- Supports a small solar cell in its tray and keeps it pressed up against two hooks, so that it doesn't rattle.
- The cell weighs 2.2 g, is 34.5 × 24 mm, and has a flat underside.
- Gap between tray floor and cell: 3.0 mm, varying by a few tenths with the mouldings.
- A free strip of floor runs along each side of a central channel, 7.2 mm wide and about 30 mm long.
- It must stay in place while a child lays the cell in, and afterwards hold the cell too.
- One goes on each side: 400,000 a year.

A rigid support would have to match the 3.0 mm gap exactly. Foam takes up the variation, so I cut it 4.5 mm thick and let the cell squeeze it by a third. A few tenths more or less still leave it pressing.

Adhesive on both faces holds it to the tray during assembly and to the cell afterwards. At 14 × 7 mm it fits the 7.2 mm strip and supports the cell near its middle.

The outline is a plain rectangle with 0.5 mm corners, which a steel-rule die cuts from tape with little waste. Moulding a pad would add a tool and still need glue.

The part in build123d (millimetres):

```python
"""Foam pad."""

from build123d import *

PAD = (14.0, 7.0, 4.5)


def slab(x, y, z, draft=0.0, radius=0.0):
    """A block between the limits x and y, drawn from z[0] to z[1] and narrowing by the draft."""
    with BuildPart() as block:
        with BuildSketch(Plane.XY.offset(z[0])) as plan:
            with Locations(((x[0] + x[1]) / 2, (y[0] + y[1]) / 2)):
                Rectangle(abs(x[1] - x[0]), abs(y[1] - y[0]))
            if radius:
                fillet(plan.vertices(), radius)
        extrude(amount=z[1] - z[0], taper=draft)
    return block.part


def both(half):
    return -half, half


with BuildPart() as pad:
    add(slab(both(PAD[0] / 2), both(PAD[1] / 2), (0, PAD[2]), radius=0.5))

result = pad.part
```
